Design the fixed support for one side of a tilting actuator joint. Two supports face each other across a ring.

- Joint axis: level, 26 mm above an aluminium frame.
- Pin: 10 mm h5, 19.5 mm long under a head 13 mm across and 3 mm thick. It is inserted from the side away from the ring and must project 9.5 mm toward the ring. A groove 4.15 mm wide, centred 5 mm under the head, is there for locking it.
- Load: 3.6 kN on the pin, square to its axis and 31° from level, pushing or pulling, 5.3 mm outside the support's ring-side face.
- Frame: M8 threads 46 mm apart and 6 mm dowels 16 mm apart, standing 8 mm out of it, both centred under the joint in a line square to the pin.
- The two pins must line up without fitting work.
- 1,800 a year.

Milled C45 suits a short, heavily loaded block with an accurate bore. The outline and pin hole are cut in one set-up, which holds the 26 mm axis height.

The block is 16 mm thick. The pin hole takes 10 mm of that, and a 14 mm counterbore the other 6 mm, so the head sits inside. An M4 set screw from the top enters the pin's groove.

The foot is 64 mm long and 10 mm thick. Above it the upright is 22 mm wide. The level load of 3.1 kN acts 16 mm higher, so bending is 3,100 x 16 / (16 x 22² / 6) = 38 MPa. The upright load, 13.3 mm off the middle, adds 1,850 x 13.3 / (22 x 16² / 6) = 26 MPa. The 5 mm root radii end 0.5 mm short of the M8 screw heads.

One dowel enters a round hole and the other a slot, which sets direction without over-constraint.

CAD program (OpenSCAD, mm):

```openscad
// Gimbal bracket. Its +x face looks at the ring.

$fn = 96;
eps = 0.01;

CLEAR = 9.0; // M8
LEAD_IN = 0.5;
SLIP = 0.02;
SLOT_PLAY = 0.05; // the second dowel of a pair stands in a slot
SLOT_SHIFT = 1.5;
POINT = 118; // of a twist drill, degrees
UP = [0, 0, 0];
DOWN = [180, 0, 0];
LEFT = [0, -90, 0];
LOW_Z = 55; // gimbal centres
PIN_D = 10;
PIN_HOLE_FIT = 0.01;
PIN_GRIP = 10;
BRACKET_T = 16;
BRACKET_L = 64;
BRACKET_FOOT = 10;
BRACKET_R = 11;
BRACKET_ROOT = 5;
BRACKET_BOLT = 23;
BRACKET_DOWEL_Y = 8;
BRACKET_BORE_D = 14;
DOWEL_D = 6;
DOWEL_HOLE = 9;
ADAPTER_T = 9;
BASE_T = 20;
BASE_TOP = ADAPTER_T + BASE_T;
BRACKET_H = LOW_Z - BASE_TOP;

// Holes sunk against the normal of a face, with a 90 degree lead-in or countersink, and the drill's point.
module holes(spots, normal, d, depth, lead = 0, pointed = false) {
    tip = pointed ? d / 2 / tan(POINT / 2) : 0;
    for (p = spots)
        translate(p)
            rotate(normal)
                rotate_extrude()
                    polygon([
                        [0, -depth - tip],
                        [d / 2, -depth],
                        [d / 2, -lead],
                        [d / 2 + (lead > 0 ? lead + eps : 0), eps],
                        [0, eps]
                    ]);
}

// Slot for the second dowel of a pair, along the line between the two.
module slot(spot, d, depth) {
    translate([spot[0], spot[1], -eps])
        linear_extrude(depth + eps)
            hull()
                for (s = [-1, 1])
                    translate([0, s * SLOT_SHIFT])
                        circle(d = d + SLOT_PLAY);
}

// Block standing on y = 0, chamfered around its top face.
module block(width, height) {
    hull() {
        translate([-width / 2, 0, 0])
            cube([width, height, BRACKET_T - LEAD_IN]);
        translate([-width / 2 + LEAD_IN, LEAD_IN, 0])
            cube([width - 2 * LEAD_IN, height - 2 * LEAD_IN, BRACKET_T]);
    }
}

// Fillet between foot and upright, with the chamfer running around it.
module root() {
    y = BRACKET_R + BRACKET_ROOT;
    z = BRACKET_FOOT + BRACKET_ROOT;
    difference() {
        translate([0, BRACKET_FOOT / 2, 0])
            cube([y, z - BRACKET_FOOT / 2, BRACKET_T]);
        translate([y, z, -LEAD_IN])
            cylinder(h = BRACKET_T, r = BRACKET_ROOT);
        translate([y, z, BRACKET_T - LEAD_IN])
            cylinder(h = 2 * LEAD_IN, r1 = BRACKET_ROOT, r2 = BRACKET_ROOT + 2 * LEAD_IN);
    }
}

// The bracket without holes, chamfered around its +x face.
module body() {
    translate([-BRACKET_T / 2, 0, 0])
        rotate([90, 0, 90]) {
            block(BRACKET_L, BRACKET_FOOT);
            hull() {
                block(2 * BRACKET_R, BRACKET_H);
                translate([0, BRACKET_H, 0]) {
                    cylinder(h = BRACKET_T - LEAD_IN, r = BRACKET_R);
                    cylinder(h = BRACKET_T, r = BRACKET_R - LEAD_IN);
                }
            }
            root();
            mirror([1, 0, 0]) root();
        }
}

PIN_SEAT_X = BRACKET_T / 2 - PIN_GRIP; // where a pin's head stops in its bracket

difference() {
    body();
    holes([[-BRACKET_T / 2, 0, BRACKET_H]], LEFT, BRACKET_BORE_D, BRACKET_T - PIN_GRIP);
    holes([[PIN_SEAT_X, 0, BRACKET_H]], LEFT, PIN_D + PIN_HOLE_FIT, PIN_GRIP + eps, LEAD_IN);
    holes([[PIN_SEAT_X + PIN_GRIP / 2, 0, BRACKET_H + BRACKET_R]], UP, 4, BRACKET_R);
    holes([for (s = [-1, 1]) [0, s * BRACKET_BOLT, 0]], DOWN, CLEAR, BRACKET_FOOT + eps);
    holes([[0, -BRACKET_DOWEL_Y, 0]], DOWN, DOWEL_D + SLIP, DOWEL_HOLE, LEAD_IN, pointed = true);
    slot([0, BRACKET_DOWEL_Y], DOWEL_D, DOWEL_HOLE);
}
```
